We need a carrier for the outer bearing and the shaft seal of a crawler's wheel. It also has to close the hull round the axle, and come out from outside when a motor is changed.

Zero is the flat face on the inner frame; count outward along the axle, in mm. The frame has a tapped hole M14 x 0.75 from 0 to -4.4, which takes 4 N m. The plastic hull has an 18.5 bore round the axle, straight from +4.2 to +8.6 and then flared, and its outside lies at +9.8. An O-ring 16 x 1.5 must seal in that bore.

The bearing, 13 x 5, starts at +1.5 and is held by a snap ring 0.5 thick. The seal, 15 x 4, starts at +7.9. The axle is 6 thick, with a 7.5 collar inboard of the bearing. The wheel begins at +17.7.

The bearing brings up to 207 N across. Water and grit reach the outer end. 4,000 a year.

Everything here is concentric, so I turn it, from 19 mm hexagon bar. The bar's own flats remain as the head, up to 2.9 mm outside the hull, where a spanner reaches them and the wheel stays clear. Aluminium 6061, anodised, is light and stands water.

The bearing's seat of 12.99 mm and the seal's of 15 mm are bored in one chucking, so that the lip runs true to the shaft. A 10 mm bore passes the collar and leaves a 1.5 mm shoulder behind the bearing.

Outside, an 18.4 mm body pilots in the hull's 18.5 mm bore. Its O-ring groove is 16.1 mm across, which leaves 1.2 mm for a 1.5 mm cord: 20 % squeeze. Below it lies the snap ring's groove, with 1.2 mm of metal between them. The thinnest wall, about 0.7 mm, lies between the O-ring's groove and the corner of the seal's seat. The lip that holds the snap ring is 0.8 mm at its root and only 0.5 mm at its edge.

A relief behind the M14 thread lets the shoulder seat fully on the frame.

The part in build123d (millimetres):

```python
"""Bearing cup. z = 0 is the shoulder that bears on the axle frame. The constants in _AT, CUP_FROM and CUP_END count from the crawler's middle, 33.8 further in."""

from math import radians, tan
from build123d import *

DRAFT = 1
LEAD_IN = 0.3
BEARING_AT = 35.3
BEARING_D = 13
BEARING_W = 5
SEAT_FIT = 0.01
CUP_FROM, CUP_AT, CUP_HEAD_AT, CUP_END, CUP_D, CUP_FLATS, CUP_BORE = 29.4, 33.8, 44.2, 46.5, 18.4, 19, 10
CUP_THREAD = 14
CUP_RELIEF_D = 13
CUP_RELIEF_W = 1.2
CUP_SEAL_AT = 40.2
CUP_GROOVE_D = 16.1
CUP_GROOVE_W = 2
CLIP_GROOVE_D = 13.7
CLIP_GROOVE_W = 0.6
SEAL_AT = 41.7
SEAL_D = 15


def lean(height, angle=DRAFT):
    return height * tan(radians(angle))


def outline(corners, inset=0):
    """A polygon through (x, y) or (x, y, corner radius), moved in by inset."""
    points = [c[:2] for c in corners]
    area = sum(a[0] * b[1] - a[1] * b[0] for a, b in zip(points, points[1:] + points[:1]))
    with BuildSketch() as sketch:
        Polygon(*(points if area > 0 else points[::-1]), align=None)
        for x, y, radius in (c for c in corners if len(c) > 2):
            fillet(sketch.vertices().sort_by_distance((x, y, 0))[0], radius)
        if inset:
            offset(amount=-inset)
    return sketch.sketch


def hexagon(across_flats):
    with BuildSketch() as sketch:
        RegularPolygon(across_flats / 2, 6, major_radius=False)
    return sketch.sketch


def prism(sketch, start, end, angle=0, edge=0):
    """The sketch from height start to end, narrowing by the draft angle, with the edge at its end rounded."""
    way = 1 if end > start else -1
    with BuildPart() as body:
        extrude(Pos(0, 0, start) * sketch, amount=end - start, dir=(0, 0, 1))
        if angle:
            draft([f for f in body.faces() if abs(f.normal_at().Z) < 0.01], Plane((0, 0, start), z_dir=(0, 0, way)), angle)
        if edge:
            fillet(body.faces().sort_by(Axis.Z)[-1 if way > 0 else 0].edges(), edge)
    return body.part


def turned(profile, at=(0, 0)):
    """The profile (radius, height) or (radius, height, corner radius), turned about an upright axis."""
    with BuildPart() as body:
        revolve(Plane.XZ * outline(profile), Axis.Z)
    return Pos(*at) * body.part


def post(diameter, start, end, at=(0, 0), angle=0):
    """A round boss or hole that narrows from start to end by the draft angle."""
    return turned([(0, start), (diameter / 2, start), (diameter / 2 - lean(abs(end - start), angle), end), (0, end)], at)


def sleeve(outside, bore, length, start=0):
    with BuildPart() as ring:
        with BuildSketch(Plane.XY.offset(start)):
            Circle(outside / 2)
            Circle(bore / 2, mode=Mode.SUBTRACT)
        extrude(amount=length)
    return ring.part


r, thread, relief, flats, seat, seal = CUP_D / 2, CUP_THREAD / 2, CUP_RELIEF_D / 2, CUP_FLATS / 2, (BEARING_D - SEAT_FIT) / 2, SEAL_D / 2
tip, bearing, ring, seal_floor, head, end = [at - CUP_AT for at in (CUP_FROM, BEARING_AT, CUP_SEAL_AT, SEAL_AT, CUP_HEAD_AT, CUP_END)]
with BuildPart() as cup:
    add(prism(hexagon(CUP_FLATS), tip, end))
    add(turned([(0, tip), (relief, tip), (thread, tip + thread - relief), (thread, -CUP_RELIEF_W), (relief, -CUP_RELIEF_W), (relief, 0), (r - LEAD_IN, 0), (r, LEAD_IN), (r, head),
                (flats + 2, head), (flats + 2, end - 0.8), (flats - 0.2, end), (0, end)]), mode=Mode.INTERSECT)
    add(turned([(0, tip), (CUP_BORE / 2, tip), (CUP_BORE / 2, bearing), (seat, bearing), (seat, seal_floor - LEAD_IN), (seat + LEAD_IN, seal_floor), (seal, seal_floor), (seal, end - 0.7), (seal + 0.4, end), (0, end)]), mode=Mode.SUBTRACT)
    add([sleeve(CUP_FLATS, CUP_GROOVE_D, CUP_GROOVE_W, ring - CUP_GROOVE_W / 2), post(CLIP_GROOVE_D, bearing + BEARING_W, bearing + BEARING_W + CLIP_GROOVE_W)], mode=Mode.SUBTRACT)

result = cup.part
```
